Four hundred a year of this end shield close the housing of a servo motor and carry its main bearing. Heights run forward from the joint with the housing, which has a 125 mm bore, twelve M2.5 threads on a 130 mm circle (first at 15°) and a 2 mm dowel 2 mm proud at 90° on that circle. The bearing, 65 mm outside and 7 mm wide, lies from -2.04 to 4.96 mm, and a retainer behind it needs eight M2.5 threads on a 71 mm circle at 22.5°. A 50 mm shaft flange turns through the middle, with a 53 mm collar up to 6.8 mm; a rotor disc turns at -8.5 mm. The customer's frame may bolt to the front at 6 mm, with eight M6 on an 80 mm circle round a 70 mm pilot. The bearing brings up to 1,560 N along the axis, either way, and 2,020 N across it.

The load runs from the bearing to either the M6 holes or the rim, so the metal goes there. From 6061-T6 bar, spigot and bearing seat are turned in one chucking; the mill then sinks eight pockets from behind. They leave a 1.5 mm web and eight ribs, 3 mm wide and 7.88 mm deep overall, each running through an M6 boss. The bosses give the thread the full 7.88 mm.

A shoulder of 61 mm bore stops the bearing's outer ring. The ring must stand 0.04 mm proud at the back, so that the retainer really clamps it. But a bearing of normal class may be up to 0.12 mm narrower than 7 mm; in a seat cut for the full width its ring would lie 0.08 mm below the edge, unclamped. So the seat is 6.84 mm deep, for the narrowest ring of 6.88 mm. The spigot's end is faced back for this, to 1.88 mm from the joint, and the shoulder stays where the shaft needs it. A ring of the full 7 mm would stand 0.16 mm proud here and tilt the retainer under its screws. Before the seats are turned, measure the batch's rings and enter the narrowest in the program as RING_W; the seat then comes out 0.04 mm shallower than that ring. In front, a lip of 50.6 mm bore leaves 0.3 mm round the flange and keeps coarse dirt out there. The M6 holes, though, run right through: an empty one lets dirt in, and a screw that reaches 14.5 mm below the mounting face strikes the rotor disc. Close unused holes with M6 x 6 set screws in threadlocker, and limit the customer's screws to 10 mm below that face. The pilot is a step 3 mm high.

Rim screw heads sit in open pockets 3 mm above the joint. Their tops reach 5.5 mm and stay below the customer's mounting face.

CAD program (build123d, mm):

```python
"""Front cover. Bevelled end shield, ribbed inside. The front bearing sits behind its raised step, which is the customer's pilot.

The solid's z = 0 is the joint with the housing. The Z_ constants count from the motor's rear mounting face, where the joint is at 43.
"""

from math import cos, radians, sin, tan
from build123d import *

LEAD_IN, EDGE = 0.5, 0.3  # chamfers at seats, and at small edges
SLIP = 0.04
GLUE = 0.1
PITCH = {2: 0.4, 2.5: 0.45, 4: 0.7, 5: 0.8, 6: 1}
SCREW = 2.5
SCREW_CLEAR = 2.9
SCREW_THREAD, SCREW_DRILL = 6.1, 6.8  # depths of its blind holes
DOWEL = 2
DOWEL_PROUD = 2
DOWEL_ROOM = 0.5
DOWEL_HOLE = DOWEL + GLUE
PLATE_D = 135
FACE_D = 120
BEVEL_H = 2.5
PLATE_H = 6
Z_FRONT = 49
Z_COVER = Z_FRONT - PLATE_H
MOUNT, MOUNT_N, MOUNT_PCD, MOUNT_MOUTH, MOUNT_BOSS_D = 6, 8, 80, 6.2, 10.5  # front mounting: 8 x M6 on PCD 80
RIM_N, RIM_PCD, RIM_ANGLE, RIM_POCKET_W, RIM_SEAT = 12, 130, 15, 5, 3
FRONT_OD = 65
BEARING_W = 7
RING_W = 6.88  # narrowest outer ring: the normal class's limit, until the batch is measured
Z_FRONT_BEARING = 41
NIP = 0.04
Z_SHOULDER = Z_FRONT_BEARING + BEARING_W - NIP
RETAINER_BORE = 61
RETAINER_PCD = 71
RETAINER_ANGLE = 22.5
STEP_D, STEP_H, STEP_CHAMFER, LIP_BORE = 70, 3, 1, 50.6
MOUTH_D, SPIGOT_H, LIP_T = 125, Z_COVER - Z_SHOULDER + RING_W - NIP, 1.5  # the spigot ends where the narrowest ring stands proud by the nip
COVER_WEB, COVER_POCKET_D, COVER_BOSS_D, RIB_W, RIB_R = 1.5, 122, 75.5, 3, 3
DOWEL_ANGLE = 90


def polar(radius, angle):
    return radius * cos(radians(angle)), radius * sin(radians(angle))


def spigot(d, start, end, chamfer=LEAD_IN):
    """An outside diameter with its lead-in at start."""
    return [(d / 2 - chamfer, start), (d / 2, start + (chamfer if end > start else -chamfer)), (d / 2, end)]


def bore(d, start, end, chamfer=LEAD_IN):
    """An inside diameter with its lead-in at start."""
    return [(d / 2 + chamfer, start), *spigot(d, start, end, chamfer)[1:]]


def plain(d, start, end):
    return [(d / 2, start), (d / 2, end)]


COVER_TOP, COVER_SHOULDER = PLATE_H + STEP_H, Z_SHOULDER - Z_COVER
COVER_FRONT = [*spigot(STEP_D, COVER_TOP, PLATE_H, STEP_CHAMFER), (FACE_D / 2, PLATE_H), (PLATE_D / 2, PLATE_H - BEVEL_H)]
COVER_REAR = [*spigot(MOUTH_D - SLIP, -SPIGOT_H, 0, EDGE), *plain(PLATE_D, 0, PLATE_H - BEVEL_H)]
COVER_BORE = [*bore(FRONT_OD + SLIP / 2, -SPIGOT_H, COVER_SHOULDER), *plain(RETAINER_BORE, COVER_SHOULDER, COVER_TOP - LIP_T),  # 65 H7
              *plain(LIP_BORE, COVER_TOP - LIP_T, COVER_TOP)]


def half_section(front, rear, rear_bore, front_bore=()):
    """The face that the four contours of a turned piece enclose."""
    points = dict.fromkeys((round(r, 4), round(z, 4)) for r, z in (*rear, *front[::-1], *front_bore, *rear_bore[::-1]))
    with BuildSketch(Plane.XZ) as section:
        Polygon(*points, align=None)
    return section.sketch


def blind_hole(d, depth, core, drilled, mouth):
    """A tapped or reamed hole below z = 0, with its chamfer and the drill's point."""
    with BuildPart() as hole:
        with BuildSketch(Plane.XZ):
            Polygon((0, 0), *bore(d, 0, -depth, (mouth - d) / 2), *plain(core, -depth, -drilled), (0, -drilled - core / 2 * tan(radians(20))), align=None)
        revolve(axis=Axis.Z)
    return hole.part


def tapped_hole(d, thread, drilled, mouth=None):
    return blind_hole(d, thread, d - PITCH[d], drilled, mouth or d + EDGE)


def rib_pocket():
    """The pocket between two ribs of the front cover, on +x."""
    apex = RIB_W / 2 / sin(radians(RETAINER_ANGLE))
    spread = (COVER_POCKET_D - apex) * tan(radians(RETAINER_ANGLE))
    with BuildSketch() as pocket:
        Polygon((apex, 0), (COVER_POCKET_D, -spread), (COVER_POCKET_D, spread), align=None)
        with Locations(Rot(0, 0, 180)):
            Circle(COVER_POCKET_D / 2, mode=Mode.INTERSECT)
            Circle(COVER_BOSS_D / 2, mode=Mode.SUBTRACT)
        with PolarLocations(MOUNT_PCD / 2, MOUNT_N, RETAINER_ANGLE):
            Circle(MOUNT_BOSS_D / 2, mode=Mode.SUBTRACT)
        fillet(pocket.vertices(), RIB_R)
    return pocket.sketch


section, pocket, hole = half_section(COVER_FRONT, COVER_REAR, COVER_BORE), rib_pocket(), tapped_hole(SCREW, SCREW_THREAD, SCREW_DRILL)
with BuildPart() as cover:
    revolve(section, Axis.Z)
    with BuildSketch(Plane.XY.offset(PLATE_H - COVER_WEB)):  # pockets between the ribs
        with PolarLocations(0, MOUNT_N, RETAINER_ANGLE):
            add(pocket)
    extrude(amount=-COVER_TOP, mode=Mode.SUBTRACT)
    with BuildSketch(Plane.XY.offset(RIM_SEAT)):  # open pockets for the screw heads
        with PolarLocations(RIM_PCD / 2, RIM_N, RIM_ANGLE):
            SlotCenterPoint((RIM_POCKET_W, 0), (0, 0), RIM_POCKET_W)
    extrude(amount=PLATE_H, mode=Mode.SUBTRACT)
    with PolarLocations(RIM_PCD / 2, RIM_N, RIM_ANGLE):
        Hole(SCREW_CLEAR / 2)
    with Locations((0, 0, PLATE_H)), PolarLocations(MOUNT_PCD / 2, MOUNT_N):
        CounterSinkHole(MOUNT / 2, MOUNT_MOUTH / 2, counter_sink_angle=90)
    with Locations(Pos(0, 0, -SPIGOT_H) * Rot(180, 0, 0)), PolarLocations(RETAINER_PCD / 2, MOUNT_N, RETAINER_ANGLE):
        add(hole, mode=Mode.SUBTRACT)
    with Locations(polar(RIM_PCD / 2, DOWEL_ANGLE)):
        Hole(DOWEL_HOLE / 2, DOWEL_PROUD + DOWEL_ROOM)

result = cover.part
```
